- The driven wheel of the first spur stage in a robot's track drive; it passes its torque to the shaft it sits on.
- Mates with a 17-tooth pinion, module 1, 20° pressure angle, at 37.5 mm centres.
- Measured from the shaft's shoulder towards the bearing, the pinion's teeth run from −1 to 7 mm.
- Shaft seat: 12.03 mm diameter, 9 mm long from that shoulder, with a 3 × 3 × 8 key standing 1.2 mm proud. The bearing begins 9.5 mm from the shoulder.
- Radial room: 31.5 mm from the shaft's axis.
- Worst torque 4.4 N m in either direction, at up to about 580 rpm.
- Runs in grease in a closed case.
- 40 a year.

Centres of 37.5 mm and a 17-tooth pinion leave 2 × 37.5 − 17 = 58 teeth. The tips then turn at 30 mm radius, 1.5 mm inside the room.

The teeth are 6 mm wide, so the pinion overlaps them by 1 mm at each side. At 4.4 N m they carry 4.4 / 0.029 = 152 N, which bends them with 152 / (6 × 1 × 0.42) = 60 MPa. 42CrMo4 bears that without hardening. The blank is turned, the keyway broached and the teeth hobbed.

The hub uses the whole 9 mm seat, to give the key its length and keep the wheel square. It is pressed on with 0.03 mm of interference. Only the rim needs the full tooth width, so a pocket leaves a 3 mm web, and six 13 mm holes lighten that further. The rim keeps 2.75 mm under the tooth roots.

The model, in CadQuery:

```python
"""Lay gear. z = 0 is the hub's end at the bearing; the shaft's shoulder is at z = 9."""

import math
import cadquery as cq


def polar(radius, angle):
    return radius * math.cos(math.radians(angle)), radius * math.sin(math.radians(angle))


def circle_of(count, radius, first=0):
    return [polar(radius, first + k * 360 / count) for k in range(count)]


MODULE, BACKLASH = 1, 0.1
LAY_TEETH = 58
LAY_GEAR_L = 9
LAY_GEAR_W = 6
LAY_GEAR_HOLES = circle_of(6, 18, 30)
LAY_GEAR_HOLE_D = 13
LAY_GEAR_BORE_D = 12
LAY_GEAR_BOSS_D = 20
LAY_GEAR_RIM_D = 50
GEAR_WEB = 3
LAY_KEY = (3, 8)
LAY_GEAR_BACK = LAY_GEAR_L - LAY_GEAR_W
LAY_GEAR_REACH = 6 + 1.4


def gear(plane, module, teeth, backlash=BACKLASH):
    """Involute teeth of 20 degrees, one of them on the x axis."""
    pitch, involute = module * teeth / 2, lambda a: math.tan(a) - a
    base, root, tip = pitch * math.cos(math.radians(20)), pitch - 1.25 * module, pitch + module
    middle = (root + tip) / 2

    def half(r):
        return math.degrees(
            (math.pi * module - 2 * backlash) / 4 / pitch
            + involute(math.radians(20))
            - involute(math.acos(base / r))
        )

    outline = plane.moveTo(*polar(root, -half(root)))
    for k in range(teeth):
        a = k * 360 / teeth
        if k:
            outline = outline.lineTo(*polar(root, a - half(root)))
        outline = (
            outline.threePointArc(polar(middle, a - half(middle)), polar(tip, a - half(tip)))
            .lineTo(*polar(tip, a + half(tip)))
            .threePointArc(polar(middle, a + half(middle)), polar(root, a + half(root)))
        )
    return outline.close()


def make_lay_gear():
    back = cq.Workplane("XY", origin=(0, 0, LAY_GEAR_BACK))
    pocket = back.circle(LAY_GEAR_RIM_D / 2).extrude(LAY_GEAR_W - GEAR_WEB)
    boss = cq.Workplane("XY").circle(LAY_GEAR_BOSS_D / 2).extrude(LAY_GEAR_L)
    wheel = gear(back, MODULE, LAY_TEETH).extrude(LAY_GEAR_W).cut(pocket).union(boss)

    bore = cq.Workplane("XY").circle(LAY_GEAR_BORE_D / 2).extrude(LAY_GEAR_L)
    wheel = wheel.cut(bore)
    wheel = wheel.faces("<Z").edges(cq.selectors.RadiusNthSelector(0)).chamfer(0.3)
    wheel = wheel.faces("<Z").edges(cq.selectors.RadiusNthSelector(-1)).chamfer(0.5)
    wheel = wheel.faces(">Z").edges(cq.selectors.NearestToPointSelector((0, 0, LAY_GEAR_L))).chamfer(0.5)

    keyway = cq.Workplane("XY").box(LAY_GEAR_REACH, LAY_KEY[0], LAY_GEAR_L, centered=(False, True, False))
    holes = cq.Workplane("XY").pushPoints(LAY_GEAR_HOLES).circle(LAY_GEAR_HOLE_D / 2).extrude(LAY_GEAR_L)
    return wheel.cut(keyway).cut(holes)


result = make_lay_gear()
```
